- An electrical case of 25 to 28 kg stands on a shelf on two of these, one under each side. 6,000 a year.
- Datum: midway between two M3 threads in the case's flat underside, which are 100 mm apart, front to back.
- The case's rear face is 71.5 mm behind the datum, its front face 78.5 mm before it, and its side 13 mm outboard.
- The underside is flat to 66.3 mm behind the datum and 7.8 mm outboard. Beyond that it bends up or ends.
- The weight lies toward the back, so support is needed as far back as the case reaches.
- Between the two feet, screw heads stand 3.35 mm below the underside and must not touch the shelf.
- Air enters through slots in the underside, between the feet.
- Nothing metallic may touch the shelf.
- Load: a hard set-down puts 780 N on the case, 272 mm from the far foot, with the feet 394 mm apart. The nearer one takes 780 x 272 / 394 = 540 N.
- Room air, 5 to 40 °C.

A runner from front to back reaches right to the case's rear face, where the weight needs it, and leaves the front open for the air. It is 143 mm long and 18 mm wide. Its height of 4 mm keeps the screw heads under the case 0.65 mm off the shelf.

I mould it in polypropylene, which won't scratch a shelf as bare screws would. The upper side is cored 2 mm deep between 1 mm ribs, which leaves a 2 mm floor instead of a solid bar that would sink as it cools. The foot reaches 5.2 mm behind the flat of the underside and 1.2 mm outboard of it. The rim, ribs and screw bosses still give about 900 mm² against that flat: 540 / 900 = 0.6 MPa.

The cells open toward the case, so the face on the shelf stays smooth apart from the two screw recesses. These are 7 mm wide and let an M3 pan head lie 0.3 mm inside. Outside and cells have draft, and the mould needs no slides.

The model, in build123d:

```python
"""Foot. A runner from front to back. Origin: on the base, z toward the floor."""

from math import radians, tan
from build123d import *

CLEAR = {3: 3.4, 4: 4.5, 5: 5.5, 6: 6.6}
FOOT_W = 18
FOOT_L = 143
FOOT_H = 4
FOOT_R = 6
FOOT_LAND, FOOT_SLOPE, FOOT_EDGE_R = 1, 25, 1.5
FOOT_WALL, FOOT_RIM, FOOT_RIB, FOOT_RIBS, FOOT_RIB_PITCH = 2, 2.2, 1, 3, 25
FOOT_PITCH, FOOT_RECESS_D, FOOT_SEAT = (FOOT_RIBS + 1) * FOOT_RIB_PITCH, 7, 1.3
DRAFT, ROOT_R, CORED_R = 1, 0.8, 0.5  # of mouldings; the screw recesses have half the draft
ON = (Align.CENTER, Align.CENTER, Align.MIN)
CUT = Mode.SUBTRACT


def level(part, z):
    """The edges of the level faces at this height."""
    return part.faces().filter_by(Plane.XY).filter_by_position(Axis.Z, z - 0.01, z + 0.01).edges()


def core_pin(d, length):
    """Both radii and the length of a moulded hole, which widens by its draft."""
    return d / 2, d / 2 + length * tan(radians(DRAFT / 2)), length


cored = (FOOT_W - 2 * FOOT_RIM, FOOT_L - 2 * FOOT_RIM)
with BuildPart() as foot:
    with BuildSketch():
        RectangleRounded(FOOT_W, FOOT_L, FOOT_R)
    extrude(amount=FOOT_LAND, taper=DRAFT)
    extrude(foot.faces().sort_by(Axis.Z)[-1], amount=FOOT_H - FOOT_LAND, taper=FOOT_SLOPE)
    fillet(level(foot, FOOT_H), FOOT_EDGE_R)
    with BuildSketch() as cells:  # cored out between ribs
        Rectangle(*cored)
        Rectangle(FOOT_RIB, FOOT_L, mode=CUT)
        with GridLocations(0, FOOT_RIB_PITCH, 1, FOOT_RIBS):
            Rectangle(FOOT_W, FOOT_RIB, mode=CUT)
        with GridLocations(0, FOOT_PITCH, 1, 2):
            Rectangle(FOOT_W, FOOT_RECESS_D + 2 * FOOT_WALL, mode=CUT)
        fillet(cells.vertices(), ROOT_R)
        RectangleRounded(*cored, FOOT_R - FOOT_RIM, mode=Mode.INTERSECT)
    extrude(amount=FOOT_H - FOOT_WALL, taper=DRAFT, mode=CUT)
    with GridLocations(0, FOOT_PITCH, 1, 2):  # recesses for the screws
        Hole(CLEAR[3] / 2)
        with Locations((0, 0, FOOT_SEAT)):
            Cone(*core_pin(FOOT_RECESS_D, FOOT_H), align=ON, mode=CUT)
    fillet(level(foot, FOOT_H - FOOT_WALL) + level(foot, FOOT_SEAT).group_by(SortBy.LENGTH)[-1], CORED_R)

result = foot.part
```
